Plates on both sides of a gantry crane's base, a 100 mm square tube with 12 mm corner radii, hold the upright's foot between them. The foot is as wide as the tube. Four M12 bolts pass through each plate, 63 mm either side of the upright's axis, 24 and 74 mm above the tube's top. Each pair of plates carries 24.9 kN downward and, when the wheels catch on a floor joint, 5.7 kN m in the plates' plane at the tube's top. The yearly need is 1,200, for indoor cranes.

Two plates 10 mm thick and 168 mm wide have 94,000 mm³ between them, so 5.7 kN m bends them to about 60 MPa at the tube's top. Through the lower bolt holes, where about 69,500 mm³ is left, it is about 80 MPa, and the weight adds 9 MPa. Plain S235 is enough.

The width leaves 21 mm outside the bolts, 1.6 hole diameters, and the top edge stands 21 mm above the upper row. Of the 185 mm height, 95 mm stands above the tube and 90 mm lies against its side. The lower edge stops 10 mm short of the tube's underside, which leaves a place for the weld.

The outline is laser-cut with 3 mm corners. The 13 mm holes carry load, so they are drilled in a jig. The face toward the foot is kept free of paint, because the bolts hold by friction first.

The part in CadQuery (millimetres):

```python
"""Side plate. The origin is the middle of its top edge, 95 mm above the tube's top, on the face toward the tube; y points up."""

import cadquery as cq

THICK = 10
CORNER_R = 3
SIDE_W = 168
SIDE_H = 185
HOLE = 13
FOOT_PITCH_Y, FOOT_PITCH_Z = 126, 50
FOOT_BOLT_DROP = 21  # under the plates' top edge
SIDES = (-1, 1)
FOOT_HOLES = [(i * FOOT_PITCH_Y / 2, -FOOT_BOLT_DROP - row * FOOT_PITCH_Z) for i in SIDES for row in (0, 1)]

result = (
    cq.Workplane("XY")
    .center(0, -SIDE_H / 2)
    .rect(SIDE_W, SIDE_H)
    .extrude(THICK)
    .edges("|Z")
    .fillet(CORNER_R)
    .faces(">Z")
    .workplane(origin=(0, 0, THICK))
    .pushPoints(FOOT_HOLES)
    .hole(HOLE)
)
```
